- Holds the optical sensor that finds the home point of a syringe pump's carriage. The home point must be adjustable by 1 mm up and down, without tilting the sensor.
- In mm: x right of the centreline, y behind the front mounting face, z above the underside.
- Post: side face at x 17.5, 6 wide, centred on y 54. It has M3 threads at z 25 and 56 for pan-head screws with heads 2.4 high, and 3 mm pegs at z 33.8 and 44.7.
- Sensor: base 10 wide and 16 high, lying against x 17.5 from the inside, centred on y 38, z 55.5. Two M2 screws, 11 apart vertically, with nuts 1.6 high outside.
- Room: y 21 to 60, z 14 to 77, but behind y 50 only to z 63; the cover's inner face is at x 21.3.
- The sensor weighs 1 g. Dry interior.
- 1,500 a year.

Post face and sensor base lie in one plane, so a flat plate does the job without a bend. It is laser-cut from 1.2 mm steel and blackened.

The cover limits the thickness. From the post at 17.5 mm, 1.2 mm of sheet and a 2.4 mm screw head reach 21.1 mm, which leaves 0.2 mm. With a 1.5 mm sheet the heads would catch the cover as it slides on.

The plate is an L: a strip 8 mm wide along the post, and an arm forward to y 32 that backs the whole sensor base. Four upright slots, 3.4 mm wide with 2 mm between their end centres, fit over the two screws and two pegs. They give 1 mm of adjustment each way. The pegs stay in their slots while the screws are loose, so the plate slides up and down but hardly tilts. The sensor itself sits in plain 2.2 mm holes.

CAD program (build123d, mm):

```python
"""Sensor bracket."""

from build123d import *

CLEAR = {2: 2.2, 2.5: 2.7, 3: 3.2}
SHEET = 1.2
STROKE = 30
OVER_BOTTOM = 0.5
BASE_H = 14
POST_Y = 54
CARRIAGE_Z = BASE_H + STROKE + OVER_BOTTOM
TAB_H = 12
VANE_Y = 38
NUT_Z = CARRIAGE_Z + TAB_H
BRACKET_SCREWS_Z = (25, 56)
PEGS_Z = (33.8, 44.7)
BRACKET_Y, BRACKET_Z = (32, 58), (20, 62, 66)
SENSOR_PITCH = 11
HOME_Z = NUT_Z - 1  # the vane cuts the beam 1 below the top of the stroke


def outline(*corners):
    """A face through corners (x, y), or (x, y, radius) where they are round."""
    with BuildSketch(mode=Mode.PRIVATE) as face:
        Polygon(*[c[:2] for c in corners], align=None)
        for c in corners:
            if len(c) == 3:
                fillet(face.vertices().sort_by_distance((*c[:2], 0))[0], c[2])
    return face.sketch


def bracket_blank():
    """In y and z of the pump."""
    waist, knee = POST_Y - 4, HOME_Z - 10
    with BuildSketch(mode=Mode.PRIVATE) as blank:
        add(outline((waist, BRACKET_Z[0], 2), (BRACKET_Y[1], BRACKET_Z[0], 2), (BRACKET_Y[1], BRACKET_Z[1], 2), (waist - 2, BRACKET_Z[1]),
                    (waist - 6, BRACKET_Z[2], 2), (BRACKET_Y[0], BRACKET_Z[2], 2), (BRACKET_Y[0], knee, 2), (waist, knee, 2)))
        with Locations(*[(POST_Y, z) for z in BRACKET_SCREWS_Z + PEGS_Z]):
            SlotCenterToCenter(2, CLEAR[3] + 0.2, rotation=90, mode=Mode.SUBTRACT)  # to set the home point
        with Locations((VANE_Y, HOME_Z)), GridLocations(0, SENSOR_PITCH, 1, 2):
            Circle(CLEAR[2] / 2, mode=Mode.SUBTRACT)
    return blank.sketch


with BuildPart() as bracket:
    extrude(bracket_blank(), SHEET, dir=(0, 0, 1))

result = bracket.part
```
